Between a robot's base and its cabinet is a 79 mm gap. A skirt must close it to the eye, stiffen the 4 mm steel base lid under it, and leave two safety scanners their view. This part is half of the skirt; the other half is the same piece turned by 180°. That makes 40 a year.

Origin: centre of the lid's top face. Spacers of 30 mm diameter stand at x = ±344, y = ±140, inside the skirt, and press on the lid with up to 1,000 N. The scanners are centred at (387, 252) and (−387, −252). Each must see straight along its side and its end of the robot. Their housings are 104 mm square and stand up into the gap. The cabinet must rest on the spacers only.

The scanners set the outline: the walls have to stay inside their centres. The long wall lies at y = −250, 2 mm inside the line of sight, and the end wall at x = 365, 22 mm inside. That end wall still clears the spacers by 4 mm and runs close beside them, where it stiffens the lid best.

At the scanner's corner the wall turns by 45° and cuts off 95 mm each way, which leaves about 11 mm to the housing. So one strip with two bends, 90° and 45°, makes half the ring, and one drawing serves both halves.

It is 2 mm S235, laser-cut, welded to the lid and powder-coated with it. The height is 78 mm: the missing millimetre keeps the cabinet's weight on the spacers.

CAD program (CadQuery, mm):

```python
"""Plinth. Half of the skirt in the gap; its slanted corner clears a scanner."""

import math
import cadquery as cq

BASE_TOP = 351
SKIN, PLATE = 2, 4
LID_TOP = BASE_TOP + PLATE
PLINTH_X, PLINTH_Y, PLINTH_CORNER = 365, 250, 95
CAB_LOW = 440
CAB_FLOOR = 6

x, y, c, t = PLINTH_X, PLINTH_Y, PLINTH_CORNER, SKIN
back = t * math.tan(math.radians(22.5))
plinth = (
    cq.Workplane("XY")
    .polyline([(c - x + 2, -y), (x, -y), (x, y - c), (x - c, y), (x - c - t / math.sqrt(2), y - t / math.sqrt(2)),
               (x - t, y - c - back), (x - t, t - y), (c - x + 2, t - y)])
    .close()
    .extrude(CAB_LOW - CAB_FLOOR - LID_TOP - 1)
)
plinth = plinth.faces(">X[-2]").edges("|Z").fillet(t)
plinth = plinth.faces(">X").edges("|Z").fillet(2 * t)

result = plinth
```
